An 800 x 600 mm cabinet frame needs a part that ties its four corner posts together: at the top of all three bays, two of which let warm air out there, and at the bottom of one, where cables enter. From its middle (x across, y back) and outer face (z inward), corner blocks of 44 x 30 mm sit at x ±378, y ±260; perforated rails complete box members 38 high, 44 wide at the sides and 55 at front and rear; the posts' sealing lips at x ±375.75 must continue along z 18.25, y ±300, against foam. Floor plates covering 708 x 486 mm are screwed down at x ±345, y -162, -26.75, 81.25 and 189.25, while at the top a foam ring of 712 x 512 mm, 8 wide, seals on the outer face; protection is IP55, the posts carry the bay's weight, and 400 are needed a year.

The part must hold four posts square and carry the seal round the corner. I make it from one blank of 1.5 mm DC01 steel, laser-cut, folded, and powder-coated with the welded frame. Because all four corner notches are cut in one sheet, they set the posts' positions without a separate measurement.

Front and rear edges fold up, then outward into the sealing lip. The lips are 753 mm wide, longer than the 712 mm fold, so they run on to the posts' lips. The sides fold up 36.5 mm as the outer walls of the side members.

A window of 670 x 470 mm passes air or cables. It leaves a ledge 21 mm wide inside the side rails, where the floor plates rest and their eight 4.4 mm pilot holes are centred 10 mm from the edge. At the top those holes stay open, but they end at x 347.2, just inside the foam ring, which begins at 348. One part therefore serves both places.

CAD program (FreeCAD, mm):

```python
"""Frame pan."""

import math

import FreeCAD as App
import Part
from FreeCAD import Vector

BAY_W = 800
BAY_D = 600
SHEET = 1.5  # frame sections and panels
LONG_R = 2  # inside radius of the long folds in uprights, panels and stiffeners
POST_W, POST_D, RAIL_H = 44, 55, 38
LIP_IN = 19  # from a member's inner face to its sealing lip
RECESS_Y = 25
OPENING_W = BAY_W - 2 * POST_W
LIP_X = OPENING_W / 2 + LIP_IN + SHEET / 2
PILOT = 4.4
FLOOR_D = BAY_D - 2 * POST_D - 4
GLAND_PLATE_D, FLOOR_STRIPS, FLOOR_SEAM = FLOOR_D / 3, 3, 0.5
GLAND_PLATE_Y, FLOOR_PITCH = (GLAND_PLATE_D - FLOOR_D) / 2, (FLOOR_D - GLAND_PLATE_D) / FLOOR_STRIPS  # from the bay's middle
FLOOR_STRIP_YS = [(FLOOR_D - FLOOR_PITCH + FLOOR_SEAM) / 2 - FLOOR_PITCH * k for k in range(FLOOR_STRIPS)]
LEDGE_W, LEDGE_R, FLOOR_SCREW_X = 65, 10, 345  # the rim that a frame pan keeps round its window


def span(size, middle=0):
    return middle - size / 2, middle + size / 2


def grid(us, vs):
    return [(u, v) for u in us for v in vs]


def holes(points, d, depth):
    return [Part.makeCylinder(d / 2, depth, Vector(x, y, 0)) for x, y in points]


def pads(points, w, h, z, depth):
    return [Part.makeBox(w, h, depth, Vector(x - w / 2, y - h / 2, z)) for x, y in points]


def folded(points, t, run):
    """Sheet along a middle line, bent square at an inside radius of one thickness, and extruded by run."""
    axis = Vector(run).normalize()
    r = 1.5 * t  # of the middle line
    sides, starts, ends = [], [], []
    for s in (-t / 2, t / 2):
        side = []
        start = points[0] + axis.cross((points[1] - points[0]).normalize()) * s
        starts.append(start)
        for before, corner, after in zip(points, points[1:], points[2:]):
            u, v = (corner - before).normalize(), (after - corner).normalize()
            m, n = axis.cross(u) * s, axis.cross(v) * s
            centre = corner - u * r + v * r
            a, b = corner - u * r + m, corner + v * r + n
            middle = centre + (u - v).normalize() * r + (m + n).normalize() * (t / 2)
            side.append(Part.LineSegment(start, a).toShape())
            side.append(Part.Arc(a, middle, b).toShape())
            start = b
        end = points[-1] + axis.cross((points[-1] - points[-2]).normalize()) * s
        side.append(Part.LineSegment(start, end).toShape())
        ends.append(end)
        sides.append(side)
    first_end = Part.LineSegment(starts[1], starts[0]).toShape()
    last_end = Part.LineSegment(ends[0], ends[1]).toShape()
    outline = Part.Wire(sides[0] + [last_end] + sides[1][::-1] + [first_end])
    return Part.Face(outline).extrude(run)


def channel(width, back, tip, t):
    """Middle line of a U of that outside width, from the outside of its back to the tips of its legs."""
    u, v = (width - t) / 2, back + math.copysign(t / 2, tip - back)
    return [(-u, tip), (-u, v), (u, v), (u, tip)]


def swapped(points):
    return [(v, u) for u, v in points]


LIP_FLAT = RECESS_Y - LONG_R


def shell_section(width):
    """Middle line of sealing lip and recess, as far as the outer wall."""
    h, lip = SHEET / 2, width - LIP_IN - SHEET / 2
    return [(lip, 0), (lip, RECESS_Y + h), (h, RECESS_Y + h)]


def make_floor_pan():
    """One blank is the shell of all four rails, and keeps the frame square. Its window and pilot holes are cut further below."""
    front = swapped(shell_section(RAIL_H))
    section = [(y - BAY_D / 2, z) for y, z in front] + [(BAY_D / 2 - y, z) for y, z in reversed(front)]
    rails = folded([Vector(-OPENING_W / 2, y, z) for y, z in section], SHEET, Vector(OPENING_W, 0, 0))

    side_d = BAY_D - 2 * POST_D
    section = channel(BAY_W, 0, RAIL_H - SHEET, SHEET)
    sides = folded([Vector(x, -side_d / 2, z) for x, z in section], SHEET, Vector(0, side_d, 0))

    lips = pads(grid([0], span(BAY_D - LIP_FLAT)), 2 * LIP_X + SHEET, LIP_FLAT, RAIL_H - LIP_IN - SHEET, SHEET)  # the lips run on to the uprights' lips
    return rails.multiFuse([sides] + lips).removeSplitter()


window_w, window_d = BAY_W - 2 * LEDGE_W, BAY_D - 2 * LEDGE_W
window = Part.makeBox(window_w, window_d, SHEET, Vector(-window_w / 2, -window_d / 2, 0))
window = window.makeFillet(LEDGE_R, [e for e in window.Edges if abs(e.Length - SHEET) < 1e-6])

pan = make_floor_pan().cut(window)
for hole in holes(grid(span(2 * FLOOR_SCREW_X), [GLAND_PLATE_Y, *FLOOR_STRIP_YS]), PILOT, SHEET):
    pan = pan.cut(hole)

result = pan
Part.show(result)
```
